Three equal hollow motors stand in line inside a robot's forearm. Design the piece that joins the back of one to the front of the next.

The motors are 70 mm square with corners rounded to 84 mm. The front of the rear motor has a 50 mm pilot, 3 mm long, and four 4.5 mm holes on a 75 mm circle, at 45° to the sides. The back of the front motor is flat, with four M4 threads, 8 mm deep, on a 60 mm circle, one at the middle of each side. Shafts pass through the middle.

One side of the row lies on a cured heat-conducting bed, level with the motors' flat sides, 35 mm from the axis. The row must slide off it lengthwise. The bay is round, 92 mm across, but the row goes in and out through an 85 mm bore at its front end. Each motor weighs 1.15 kg and gives 0.6 Nm. We build 1,600 joints a year.

The piece is a turned ring of 6061-T6, 84 mm outside, 50 mm inside and 10 mm thick. Aluminium is light and passes heat between the motors. The bore takes the rear motor's pilot and lets the shafts through.

It is first screwed to the front motor. Four M4 heads sink into 7.5 mm counterbores, 5 mm deep, so the rear motor can sit flat over them. That leaves 5 mm under the heads, and a 12 mm screw then enters 7 mm of thread. The rear motor is screwed into four M4 threads in the ring itself.

The two sets stand 45° apart, so they keep well clear of each other. The thinnest walls are 1.25 mm: from each counterbore to the bore, and from one counterbore to the flat on the bed's side. At the rear face the bore's 0.5 mm chamfer thins the first to 0.75 mm. The loads are small enough for that. The front motor has no pilot at its back, so there only the screws place the ring.

A flat, milled 7 mm deep, brings one side to 35 mm from the axis. A full round would be locked in by the bed.

The part in OpenSCAD (millimetres):

```openscad
// Motor adapter.

$fn = 96;
eps = 0.01;

LEAD_IN = 0.5;
CLEAR = 4.5;  // for M4

// Wrist motor: 0.3 kW 0.6 Nm hollow shaft
side = 70;
corner_d = 84;
pilot_d = 50;

// Rings of screws: count, thread, circle, first
MOTOR_RING = [4, 4, 75, 45];
ADAPTER_RING = [4, 4, 60, 0];

ADAPTER_T = 10;
SPOTFACE_D = 7.5;
SPOTFACE_DEPTH = 5;


module circle_of(ring)
    for (k = [0 : ring[0] - 1])
        rotate(ring[3] + k * 360 / ring[0])
            translate([ring[2] / 2, 0, 0])
                children();


// A hole of the given depth, its mouth on the top face.
module drilled(d, depth)
    translate([0, 0, ADAPTER_T - depth])
        cylinder(d = d, h = depth + eps);


// The ring, each proud corner chamfered.
module turned(outer_d, inner_d, length)
    rotate_extrude($fn = 192)
        polygon([
            [outer_d / 2 - LEAD_IN, 0],
            [outer_d / 2, LEAD_IN],
            [outer_d / 2, length - LEAD_IN],
            [outer_d / 2 - LEAD_IN, length],
            [inner_d / 2 + LEAD_IN, length],
            [inner_d / 2, length - LEAD_IN],
            [inner_d / 2, LEAD_IN],
            [inner_d / 2 + LEAD_IN, 0]
        ]);


module adapter()
    difference() {
        turned(corner_d, pilot_d, ADAPTER_T);

        // motor screws
        circle_of(MOTOR_RING) drilled(MOTOR_RING[1], ADAPTER_T + 2);

        // own screws
        circle_of(ADAPTER_RING) drilled(CLEAR, ADAPTER_T + 1);

        // counterbores
        circle_of(ADAPTER_RING) drilled(SPOTFACE_D, SPOTFACE_DEPTH);

        // flat
        translate([-corner_d / 2 - 1, -side / 2, -1])
            cube([(corner_d - side) / 2 + 1, side, ADAPTER_T + 2]);
    }


adapter();
```
